Two inductive switches tell a robot's lifts where home is. Design what holds them on the back of the lift column; one is needed per robot, twelve a year.

Datum: the column's rear face on its middle line, at the underside of a 12 mm shelf whose edge ends flush with that face. A 1.5 mm cover lies on the face. It has 14 mm holes for the switches 60 mm up, 30 mm to each side. It also has 4.5 mm holes 6 mm up, 24 mm to each side, in front of M4 threads in the shelf's edge.

The switches are M12 × 1 and 35 mm long, each with one lock nut 18 mm across flats. Steel brackets pass sideways 4 mm inside the rear face, and the switches must stand 2 mm off them. That gap has to be set from outside and then stay put. There is vibration from the lifts, but no other load.

The gap is set by screwing each switch in or out, so the holder itself should carry the thread; one lock nut on the outside then fixes it. The thin cover can't do this, but a flat plate lying on it can.

I use 8 mm of 6061, laser cut and tapped in a jig. With a pitch of 1 mm, each switch has eight turns of thread, and one turn changes the gap by 1 mm.

The plate measures 90 × 79 mm. The switch threads lie 15 mm from its upper and side edges, so the lock nuts, about 21 mm over their corners, bear fully.

At the bottom it reaches 4 mm below the shelf. Two M4 × 20 screws pass through plate and cover into the shelf's edge. The switches are thus held by the shelf and not by the 1.5 mm sheet. The corners are rounded to 5 mm.

The part in CadQuery (millimetres):

```python
"""Switch holder, drawn in the robot's frame: x to the rear, z up. The brief's datum lies at (60, 0, 600)."""

import cadquery as cq

CLEARANCE = {2.5: 2.9, 3: 3.4, 4: 4.5, 5: 5.5, 6: 6.6, 8: 9}


def grid(us, vs):
    return [(u, v) for u in us for v in vs]


SKIN = 1.5
HOME_SWITCH = (12, 35)
COLUMN_X = (-60, 60)
COLUMN_TOP = 1282
COLUMN_PLATE = 12
SHELVES = (531, 600, COLUMN_TOP - COLUMN_PLATE)
LIFT_SWITCHES, SWITCH_HOLDER = grid((-30, 30), (660,)), 8  # the nut brackets pass their faces sideways
HOLDER_SCREWS = grid((-24, 24), (SHELVES[1] + COLUMN_PLATE / 2,))

y, z = LIFT_SWITCHES[1]
bottom, top = SHELVES[1] - 4, z + 15

result = (
    cq.Workplane("YZ", origin=(COLUMN_X[1] + SKIN, 0, 0))
    .center(0, (bottom + top) / 2)
    .rect(2 * (y + 15), top - bottom)
    .extrude(SWITCH_HOLDER)
    .edges("|X")
    .fillet(5)
    .faces(">X")
    .workplane(origin=(0, 0, 0))
    .pushPoints(LIFT_SWITCHES)
    .hole(HOME_SWITCH[0])
    .pushPoints(HOLDER_SCREWS)
    .hole(CLEARANCE[4])
)
```
